The sliding member of a telescopic crane boom moves 600 inside an outer tube whose opening is 234 high and 134 wide, and it surrounds a hydraulic cylinder 87 across. Distances run from its rear end. Wear pads with two M8 screws 44 apart sit above and below at 60; round side pads with 24 spigots sit at 45 and 120, at mid height. The outer tube's own pads bear on it at 1,095 when in and 495 when fully out. Two side plates with the wrist's pivot start at 1,180 and stand 120 apart. Fully out, a 300 kg load and the tool bend it with about 10 kN m at the outer pads. It works in wet grit; 60 a year.

The fits decide the section. Hollow section of 200 × 120 × 8 leaves 17 above and below and 7 at each side for pads and shims in the outer tube. Inside it has 104 × 184 for the 87 cylinder. The side plates sit directly on its 120 width.

Strength follows with ease: 10 kN m on a section modulus of about 250,000 mm³ is 40 MPa, low for S355. At full stroke the pads are 435 apart and take 10 / 0.435 = 23 kN at the rear; 8 mm walls stand behind them.

The tube is sawn to 1,223, so the side plates overlap it by 43. All holes, 9 for the pad screws and 24 for the spigots, lie in the last 135 at the rear, where there is hardly any bending. They are drilled and reamed in a jig.

The part in build123d (millimetres):

```python
"""Inner boom tube. Its rear end is at x = -215, and distances from there run toward -x; z is up from mid height."""

from math import dist
from build123d import *

SIDES = (-1, 1)  # left, right
CLEAR = {6: 6.6, 8: 9, 10: 11, 12: 13.5, 16: 17.5, 20: 22, 24: 26}  # ISO 273 medium
TUBE_WALL = 8
INNER_H, INNER_W, INNER_R, INNER_X0, INNER_X1 = 200, 120, 16, -1438, -215
WEAR_SCREW = 22
TAIL_X = -275
SPIGOT_D = 24
BUTTON_XS = (-260, -335)


def disc(d, x=0, y=0):
    with BuildSketch() as sketch:
        with Locations((x, y)):
            Circle(d / 2)
    return sketch.sketch


def hollow_section(w, h, wall, r):
    with BuildSketch() as sketch:
        RectangleRounded(w, h, r)
        RectangleRounded(w - 2 * wall, h - 2 * wall, r - wall, mode=Mode.SUBTRACT)
    return sketch.sketch


def round_bar(d, start, end, mode=Mode.ADD):
    extrude(Plane(start, z_dir=Vector(end) - Vector(start)) * disc(d), dist(start, end), mode=mode)


def drill(d, start, end):
    round_bar(d, start, end, Mode.SUBTRACT)


with BuildPart() as tube:
    extrude(Plane.YZ.offset(INNER_X0) * hollow_section(INNER_W, INNER_H, TUBE_WALL, INNER_R), INNER_X1 - INNER_X0)
    for x in BUTTON_XS:
        drill(SPIGOT_D, (x, -INNER_W, 0), (x, INNER_W, 0))
    for s in SIDES:
        drill(CLEAR[8], (TAIL_X, s * WEAR_SCREW, -INNER_H), (TAIL_X, s * WEAR_SCREW, INNER_H))

result = tube.part
```
